- Holds one gripping finger and passes its force to a sliding saddle. Fitters must be able to change it alone.
- Datum: saddle top z = 0, gripper axis u = 0, jaw open. It moves 20.5 mm inward.
- Saddle: M3 thread at u = 42.5, v = 0; 3 mm pins at (49, 0) and (38.5, −5.3), standing 3.5 mm up; ends at u = 53.
- Finger: seat at z = 11.5, centred on u = 49; two M3 screws at v = ±5, 3 mm pin between them.
- Cover above: roof from z = 7 to 9, slot 15.6 wide from u = 23.6 to 53.6, to be screened as far as possible.
- When shut, a neighbour's bar crosses below z = 5.25. Its back is a plane 14.8 mm from the axis, with its normal at −30° to u. The pinion's top is at z = 5.2; its screw reaches z = 6.7 within 3.8 mm of the axis.
- Load: 80 N on a finger 18.75 mm long; splashes. A fixed part that lies off centre puts the grip of all three jaws on one: 240 N at the finger's seat, or at the finger's end 195 N from outside and 135 N from inside.

The crossing bar decides the shape. The heel on the saddle is cut at a slant, 0.4 mm clear of the bar's back. Only a 1 mm shield continues inward, above bar and pinion. It covers most of the slot while the jaw is open; with the jaw shut, the outer 21 mm stay open.

A pad 15 × 8 mm rises through the slot to the finger. One 3 mm hole runs right through it: the saddle's pin enters from below, the finger's from above, so both share a centre.

There is room for one M3 screw. Its counterbore cuts a groove up the pad's inner face. The usual load tips the jaw with 80 × 30.25 = 2.4 N m. In an inside grip the screw is only about 4.4 mm from the heel's edge and sees 545 N. A fixed part off centre is worse: 135 × 30.25 = 4.1 N m, and 920 N in the screw. From outside the lever is 10.5 mm, so 195 N gives only 560 N. All this is well within a class 12.9 screw's preload of some 3 kN.

The jaw is milled from 420 stainless bar, left unhardened and passivated.

The model, in OpenSCAD:

```openscad
/* Jaw, open. x is u and y is v; the underside, which lies on the saddle, is at z = 0. Its shield lies under the slot and passes over the pinion and the next rack's bar. */

$fn = 96;

STROKE = 20.5;
JAW_OPEN = 49;
LEAD = 0.3;  // lead-in of bores, spigots and pin holes
POINT = tan(20);  // height of a carbide drill's point for each mm of radius
CLEAR_M3 = 3.4;
SLIP = 0.02;
DOWEL = 3;
MODULE = 0.8;
TEETH = 24;
PITCH_R = MODULE * TEETH / 2;
RACK_T = 6;
RACK_FACE = PITCH_R - MODULE;
RACK_BACK = RACK_FACE + RACK_T;
CROSSING = 0.4;  // room between the heel and the back of the next rack's bar
PAD_L = 8;
PAD_W = 15;
PAD_H = 5;
PAD_EDGE = 0.5;
FINGER_SCREW_V = 5;  // finger face: two M3 threads and a 3 H7 pin hole
FINGER_PIN = 3;
JAW_FROM = 26.5;
JAW_W = 17;
JAW_T = 6.5;
SHIELD_T = 1;
JAW_TO = JAW_OPEN + PAD_L / 2;
JAW_SCREW_U = 42.5;
JAW_SEAT_D = 6;
JAW_SEAT_DEPTH = 4.5;
HEEL_PIN = [38.5, -5.3];
HEEL_PIN_HOLE = 4;
eps = 0.01;

// The u, open, from which the line v stays clear of the next jaw's rack when both are closed; behind: how far from the axis, across that rack.
function crossing(behind, v) = STROKE + (behind + v * sin(30)) / cos(30);

JAW_SCREWS = [[JAW_SCREW_U, 0]];
FINGER_SCREWS = [[JAW_OPEN, -FINGER_SCREW_V], [JAW_OPEN, FINGER_SCREW_V]];

function pilot_drill(d) = round((d - 0.2) * 10) / 10;

// A blind pin hole with its lead-in, down from z = 0; it is drilled 1 deeper than it is reamed.
module reamed(d, depth) {
    r = pilot_drill(d) / 2;
    rotate_extrude()
        polygon([
            [0, eps], [d / 2 + LEAD, eps], [d / 2 + LEAD, 0], [d / 2, -LEAD], [d / 2, -depth],
            [r, -depth], [r, -depth - 1], [0, -depth - 1 - r * POINT]
        ]);
}

// A pin hole right through, with a lead-in at both ends.
module reamed_through(d, depth) {
    rotate_extrude()
        polygon([
            [0, eps], [d / 2 + LEAD, eps], [d / 2 + LEAD, 0], [d / 2, -LEAD],
            [d / 2, -depth + LEAD], [d / 2 + LEAD, -depth], [d / 2 + LEAD, -depth - eps], [0, -depth - eps]
        ]);
}

// A through hole with a counterbore.
module stepped(d, seat, seat_depth, depth) {
    plain(d, depth);
    translate([0, 0, -seat_depth])
        cylinder(d = seat, h = seat_depth + eps);
}

module plain(d, depth) {
    translate([0, 0, -depth - eps])
        cylinder(d = d, h = depth + 2 * eps);
}

// What a jaw stands on; it is slanted to pass the next rack's back.
module heel_outline() {
    side = JAW_W / 2;
    behind = RACK_BACK + CROSSING;
    polygon([
        [crossing(behind, -side), -side], [JAW_TO, -side],
        [JAW_TO, side], [crossing(behind, side), side]
    ]);
}

module pad_outline() {
    translate([JAW_OPEN, 0])
        hull() {
            square([PAD_L - 2 * PAD_EDGE, PAD_W], center = true);
            square([PAD_L, PAD_W - 2 * PAD_EDGE], center = true);
        }
}

top = JAW_T + PAD_H;

difference() {
    union() {
        linear_extrude(JAW_T)
            heel_outline();
        translate([JAW_FROM, -JAW_W / 2, JAW_T - SHIELD_T])
            cube([JAW_TO - JAW_FROM, JAW_W, SHIELD_T]);
        translate([0, 0, JAW_T - SHIELD_T / 2])
            linear_extrude(PAD_H + SHIELD_T / 2)
                pad_outline();
    }

    // the pad's short upper edges are chamfered
    for (y = [-PAD_W / 2, PAD_W / 2])
        translate([JAW_FROM, y, top])
            rotate([90, 0, 90])
                linear_extrude(JAW_TO - JAW_FROM + eps)
                    circle(PAD_EDGE, $fn = 4);

    // the counterbore runs up the pad's inner face
    for (p = JAW_SCREWS)
        translate([p[0], p[1], top])
            stepped(CLEAR_M3, JAW_SEAT_D, PAD_H + JAW_SEAT_DEPTH, top);

    for (p = FINGER_SCREWS)
        translate([p[0], p[1], top])
            plain(3, top);

    // one hole takes the finger's pin and the rack's
    translate([JAW_OPEN, 0, top])
        reamed_through(FINGER_PIN, top);

    translate([HEEL_PIN[0], HEEL_PIN[1], 0])
        rotate([180, 0, 0])
            reamed(DOWEL + SLIP, HEEL_PIN_HOLE);
}
```
